Sixteen port keys and 36 indicator lamps come up through the steel deck of a console's keyboard tray, and this part covers the deck round them and carries their legends. From the deck's centreline and the keyboard's rear edge, in mm, the keys are 7 x 5, 11 apart from x -98 to 67, at y 15. Over each key lie two lamps, at y 28 and 35, and four more at x 100, 112, 124 and 140, y 28; every lamp has a lens 3.5 across that stands 0.5 above the deck. A lid slides past 4 above the deck, and fingers wipe over the surface daily. Each of the 2,000 trays a year takes one.

Legends that are rubbed every day shouldn't be printed on the paint, so they go on the underside of a clear film glued to the deck. I choose PET, 0.5 mm thick. That is the height of the lenses, so the film ends above them only by its glue, some 0.05 mm, and far below the passing lid.

It is cut by laser, which keeps within about 0.1 mm. A steel-rule die strays by some 0.25 mm, and the lenses have only 0.15 mm of room all round, so the film would catch on some of them. Key holes of 7.6 x 5.6 mm leave 0.3 mm of room round each key, and 3.4 mm of film between neighbours. Lens holes of 3.8 mm leave 3.2 mm between the two rows.

The outline is one rectangle, 318 x 37 mm, with 2 mm corners that don't lift easily. It begins 6.5 mm behind the keyboard and takes in all the keys and lamps, the four single ones too, so there is a single piece to place.

The model, in FreeCAD:

```python
"""Port overlay. x = 0 is the deck's centreline, y = 223 the keyboard's rear edge, z = 0 the deck's top."""

import FreeCAD as App
import Part
from FreeCAD import Vector

FILM = 0.5
OVERLAY = (318, 37)
OVERLAY_Y = 248
PORT_KEY = (7, 5)
PORT_KEY_Y = 238
LENS_D = 3.5
PORTS = [-98 + 11 * k for k in range(16)]
PORT_LEDS, STATUS_LEDS = [(x, y) for y in (251, 258) for x in PORTS], [(x, 251) for x in (100, 112, 124, 140)]


def centred_box(length, width, x, y):
    return Part.makeBox(length, width, FILM, Vector(x - length / 2, y - width / 2, 0))


overlay = centred_box(*OVERLAY, 0, OVERLAY_Y)
corners = [e for e in overlay.Edges if abs(e.tangentAt(e.FirstParameter).z) > 0.9]
overlay = overlay.makeFillet(2, corners)

openings = [centred_box(PORT_KEY[0] + 0.6, PORT_KEY[1] + 0.6, x, PORT_KEY_Y) for x in PORTS]
openings += [Part.makeCylinder((LENS_D + 0.3) / 2, FILM, Vector(x, y, 0)) for x, y in PORT_LEDS + STATUS_LEDS]
overlay = overlay.cut(openings)

result = overlay
Part.show(result)
```
